- Forms a steel crown cap onto a glass bottle in one downward push of 1.8 kN; 3.5 kN at overload.
- The loose cap is 32.1 mm across and 6 mm high. The crimp must finish at 28.57 to 29.00 mm.
- Datum: the plane of the mouth, z = 0, with z up the axis.
- The plastic carriage above has a 32.4 mm recess ending in a flat seat at z = 17.2, then an M12 x 1.5 thread up to z = 36.2. The customer must be able to change the bell by hand.
- An 8 mm steel plunger passes down the axis and stops at z = 6. The bell slides on it by 21 mm.
- Beside the mouth there is room for 36.6 mm across.
- Gets wet with beer and rinsing water.
- 100,000 a year, plus spares.

Twenty-one steel flutes rub through the mouth at every cap, so it needs a hard skin on a tough core: 16MnCr5, cold formed, case-hardened at the mouth, polished and nickel plated.

The mouth is 33.6 mm wide, so a loose cap enters with 0.75 mm all round. A 45° cone folds the flutes in, a 4 mm radius leads them on, and a straight 28.7 mm bore sets the crimp. The floor, 10.5 mm up, presses the cap home.

The shoulder takes the force, not the thread: 1800 N on 622 mm² is 2.9 MPa, which plastic bears easily. The stem is M12 outside, with an 8.2 mm bore for the plunger over 25.7 mm.

The rim is 35.8 mm across and knurled, so fingers can unscrew it. No surface is undercut, which lets the forming tools withdraw.

CAD program (CadQuery, mm):

```python
"""Bell."""

import cadquery as cq

CARRIAGE_DROP = 38.5
DECK_Z = 8.7
DECK_T = 4
BELL_BORE = 28.7
BELL_MOUTH = 33.6
BELL_BLEND = 4
BELL_DEPTH = 10.5
BELL_FLOOR_R = 1
BELL_D, BELL_DROP, RIM_D, RIM_H, BREAK = 32, 51, 35.8, 1.2, 0.7
THREAD_D = 12
STEM_H = 19
STEM_BORE = 8.2
SEAT_Z = DECK_Z - DECK_T
BELL_H = SEAT_Z + BELL_DROP - CARRIAGE_DROP

stem, top = THREAD_D / 2, BELL_H + STEM_H
throat = (BELL_BORE / 2, (BELL_MOUTH - BELL_BORE) / 2)      # the entry cone stands at 45 degrees
bell = (
    cq.Workplane("XZ")
    .polyline([
        (STEM_BORE / 2, top), (STEM_BORE / 2, BELL_DEPTH), (BELL_BORE / 2, BELL_DEPTH), throat,
        (BELL_MOUTH / 2, 0), (RIM_D / 2, 0), (RIM_D / 2, RIM_H), (BELL_D / 2, RIM_H + (RIM_D - BELL_D) / 2),
        (BELL_D / 2, BELL_H - BREAK), (BELL_D / 2 - BREAK, BELL_H), (stem, BELL_H), (stem, top),
    ])
    .close()
    .revolve(360, (0, 0, 0), (0, 1, 0))
)

# the bell bore is the third smallest radius, after the stem's bore and thread
bore_edges = cq.selectors.RadiusNthSelector(2)
bell = bell.edges(bore_edges).edges("<Z").fillet(BELL_BLEND)
bell = bell.edges(bore_edges).edges(">Z").fillet(BELL_FLOOR_R)

result = bell
```
